- Job: a flat rim round the sloping front opening of a small tracked vehicle's steel hull. A removable plate seals on it.
- Datum: the rim's outer face; u from the hull's middle, v up the slope.
- Hull sides: inner faces at u = ±152.
- Belly sheet: its inner face meets the rim at v = -168, at 83° to the rim's face.
- Cross bar at the top: its upright face crosses the rim's plane at v = 12.6 and comes nearer by 0.73 mm per mm of depth.
- The plate's M5 screws: v = -149 at u = 0, ±71, ±142; v = -78 at ±142; v = -7 at ±71, ±142. They are driven from outside, with no access behind.
- A camera bracket on the plate's back, u = ±61 and v = -39 to -21, must pass through, and so must hands.
- Foam 1.5 mm thick is squeezed to 1 mm on the rim, by 1 mm washers round the screws. It ends at v = 4 at the top, and at u = ±155, over the edges of the hull sides.
- Rain, mud, fording. 30 a year.

Nobody can hold a nut behind the rim, so the rim itself carries the threads. In 6 mm S235 an M5 thread is 1.2 diameters long, and the plate stays flat enough for foam that is squeezed by only 0.5 mm. The tapped holes open into the hull, and the foam is cut away round each screw, so the screws go in with thread-locking sealant to keep water out. It is laser cut, tapped and welded into the hull, which is painted afterwards.

The blank is 304 mm wide, to fit between the sides, and 175.5 mm high. Its square top edge touches the cross bar at the back and leaves a groove of about 4 mm at the front, which the weld fills. That seam lies above the foam, out in the wet, and the belly's runs just below the foam's lower edge, as wet when fording, so the rim is welded without a break all round. The seams at the sides and the belly lie under the plate, and are ground flush.

The window is 260 × 119 mm with 10 mm corners. It leaves 22 mm of rim at the sides, 30 mm below and 26 mm above, so every screw has at least 8 mm of metal between its thread and the window. The camera bracket clears the upper edge by 3 mm.

The part in build123d (millimetres):

```python
"""Nose frame. x is u and y is v; z = 0 is the rim's back face, and its outer face, the datum, is at z = 6."""

import math
from build123d import *

LEFT, RIGHT, FRONT, REAR = 1, -1, -1, 1
SIDES = (LEFT, RIGHT)
TUB_HALF = 155
WALL_T = 3
BAY_HALF = TUB_HALF - WALL_T
BELLY_T = 3
CHIN_ANGLE = {FRONT: 47, REAR: 60}
MEMBER_W, MEMBER_Y = 25, 525  # cross members under the deck's ends
RIDGE_Y = 553
NOSE_ANGLE = 36
PLATE_T = 4
NOSE_TIP_V = -171
NOSE_WASHER = (5.3, 10, 1)  # the screws clamp on these, inside the gasket
FRAME_N = -2 * PLATE_T - NOSE_WASHER[2]
FRAME_T = 6  # tapped frame under the nose plate
FRAME_WINDOW = (130, -137, -18)  # half width, lower and upper edge
NOSE_SCREW = 5
NOSE_SCREW_U, NOSE_SCREW_VS = 142, (-149, -78, -7)


def sin(angle):
    return math.sin(math.radians(angle))


def cos(angle):
    return math.cos(math.radians(angle))


FRAME_TOP_V = (RIDGE_Y - MEMBER_Y - MEMBER_W / 2 + (FRAME_N - FRAME_T) * sin(NOSE_ANGLE)) / cos(NOSE_ANGLE)  # on the cross member
FRAME_FOOT_V = {end: NOSE_TIP_V + max(BELLY_T + depth * cos(NOSE_ANGLE + chin) for depth in (1, FRAME_T)) / sin(NOSE_ANGLE + chin) for end, chin in CHIN_ANGLE.items()}  # on the belly
NOSE_EDGE_SCREWS = [(k * NOSE_SCREW_U / 2, NOSE_SCREW_VS[0]) for k in (-1, 0, 1)]
COVER_SCREWS = [(NOSE_SCREW_U, NOSE_SCREW_VS[1]), (NOSE_SCREW_U, NOSE_SCREW_VS[2]), (NOSE_SCREW_U / 2, NOSE_SCREW_VS[2])]
STRIP_SCREW = (NOSE_SCREW_U, NOSE_SCREW_VS[0])
FRAME_SCREWS = NOSE_EDGE_SCREWS + [(side * u, v) for side in SIDES for u, v in [STRIP_SCREW] + COVER_SCREWS]


def frame_sketch(half, foot, top):
    window_u, low, high = FRAME_WINDOW
    with BuildSketch() as sketch:
        with Locations((0, (foot + top) / 2)):
            Rectangle(2 * half, top - foot)
        with Locations((0, (low + high) / 2)):
            RectangleRounded(2 * window_u, high - low, 10, mode=Mode.SUBTRACT)
    return sketch.sketch


end = FRONT

with BuildPart() as frame:
    extrude(frame_sketch(BAY_HALF, FRAME_FOOT_V[end], FRAME_TOP_V), amount=FRAME_T)
    with Locations(*FRAME_SCREWS):
        Hole(NOSE_SCREW / 2)

result = frame.part
```
